Two ball bearings, 28 mm outside, sit in a bore whose mouth stands 1.7 mm beyond the last bearing's face, and this part must press on their outer rings alone, which are solid from 23 mm diameter outward. The bore opens into a 48 mm chamber whose floor has M4 threads at ±13, ±13 mm from the axis; a shaft collar 16.5 mm across turns through the middle, and the inner ring, 17.1 mm across, must turn free. An end crash can put 3.6 kN on the bearings, fine dust is about, and 300 pieces a year are wanted.

The part has to clamp, so its nose must be longer than the 1.7 mm recess. I make it 2 mm, which leaves 0.3 mm under the flange when the nose touches, and the screws then pull on the rings and not on the chamber floor. The nose is 27.92 mm across to enter the 28 mm bore. A relief 23 mm wide and 1 mm deep keeps it off the inner ring.

The 17.5 mm hole leaves 0.5 mm round the turning collar, a narrow gap that slows dust without rubbing.

The flange is 4 mm thick, 36 mm across flats, with corners rounded to 46 mm so that it drops into the chamber with 1 mm to spare. In a crash each M4 screw takes 3,600/4 = 900 N, about 100 MPa. C45 steel is turned for nose and bores, then the flats and holes are milled. It is blackened, which adds almost nothing to the fits.

CAD program (CadQuery, mm):

```python
"""Retainer."""

import cadquery as cq

CLEAR = {2.5: 2.9, 3: 3.4, 4: 4.5, 5: 5.5, 6: 6.6}
EDGE = 0.4


def mirrored(points):
    """The points on the left, then on the right."""
    return [(side * x, v) for side in (-1, 1) for x, v in points]


FIXED_D = 28
RETAINER_D, RETAINER_FLATS, RETAINER_T, RETAINER_NOSE = 46, 36, 4, 2
RETAINER_HOLES = mirrored([(13, -13), (13, 13)])
GAP_D, RELIEF_D, RELIEF_L = 17.5, 23, 1  # a gap seal round the collar; a relief that clears the inner ring
SPIGOT_PLAY = 0.04

flats = cq.Workplane("XY").rect(RETAINER_FLATS, RETAINER_FLATS).extrude(RETAINER_T)

retainer = (
    cq.Workplane("XY")
    .circle(RETAINER_D / 2)
    .extrude(RETAINER_T)
    .intersect(flats)
    .faces("<Z")
    .workplane(origin=(0, 0, 0))
    .circle(FIXED_D / 2 - SPIGOT_PLAY)
    .extrude(RETAINER_NOSE)
    .faces("<Z")
    .edges()
    .chamfer(EDGE)
    .faces(">Z")
    .workplane(origin=(0, 0, 0))
    .hole(GAP_D)
    .faces("<Z")
    .workplane(origin=(0, 0, 0))
    .hole(RELIEF_D, RELIEF_L)
    .faces(">Z")
    .workplane(origin=(0, 0, 0))
    .pushPoints(RETAINER_HOLES)
    .hole(CLEAR[4], RETAINER_T)
)

result = retainer
```
